Smoke from the cutting bed is drawn down in three zones and must leave at the back of the machine. Please design the main duct under the bed.

Lengths are from the machine's front face, heights from the floor. The duct's axis is level, on the machine's centre line, at 300 mm.

- Three upright branches of 180 mm bore join it from above, at 510, 1310 and 2110 mm. One is open at a time.
- Two curved supports for a 200 mm outside diameter stand at 1025 and 1975 mm.
- The rear sheet, at 3150 mm, has a 201 mm hole. Behind it the customer pushes on his 200 mm hose.
- The front end is closed by a flat disc.
- Room: 125 mm to each side of the axis, 105 mm below it.

The customer's extractor moves 2300 m³/h. The air carries metal dust and now and then a spark. We build 80 machines a year.

All three branches lie in line with the outlet, so one straight tube does the job without a bend. I take steel tube, S235, 200 mm outside with a 1.5 mm wall. It fits the supports and the customer's hose as it is, stands a stray spark, and lets branches and disc be welded on. Air speed is 0.64 m³/s / 0.0305 m² = 21 m/s.

The tube is sawn 2810 mm long, from 400 to 3210 mm. At the rear 60 mm stand out for the hose. At the front 20 mm of whole tube remain before the first hole, to weld the disc to.

The three holes in the top are 180 mm across, the same as the branches' bore, so the joint has no lip. Such a hole takes more than a third of the tube's circumference, but both supports lie between holes, under whole tube.

The model, in build123d:

```python
"""Fume duct. The origin is on its axis at the front end, 400 mm behind the machine's front face; z points to the rear and x up."""

from functools import cache
from build123d import *

BASE_L = 3150
BED_Y = 110
TILE = 800
SEAMS = [BED_Y + k * TILE for k in range(4)]
ROWS = [y + TILE / 2 for y in SEAMS[:3]]
DUCT_D = 200
DUCT_WALL = 1.5
DUCT_Y = (400, BASE_L + 60)
STUB_D = 180
DOWN = (0, 0, -1)
RIGHT = (1, 0, 0)
LOW = (Align.CENTER, Align.CENTER, Align.MIN)
CUT = Mode.SUBTRACT


def facing(point, way, x=None):
    """A place whose z axis points along way."""
    return Plane(point, x_dir=x, z_dir=way).location


def drill(points, d, depth, way=DOWN, mode=CUT):
    with Locations(*[facing(p, way) for p in points]):
        Cylinder(d / 2, depth, align=LOW, mode=mode)


def outline(points):
    with BuildSketch() as face:
        Polygon(*points, align=None)
    return face.sketch


def turn(profile):
    """A body of revolution about z from (radius, z) points."""
    revolve(Plane.XZ * outline(profile), Axis.Z)


@cache
def ring(outer, inner, high):
    with BuildPart() as part:
        turn([(inner / 2, 0), (outer / 2, 0), (outer / 2, high), (inner / 2, high)])
    return part.part


with BuildPart() as part:
    add(ring(DUCT_D, DUCT_D - 2 * DUCT_WALL, DUCT_Y[1] - DUCT_Y[0]))
    drill([(0, 0, y - DUCT_Y[0]) for y in ROWS], STUB_D, DUCT_D, RIGHT)

result = part.part
```
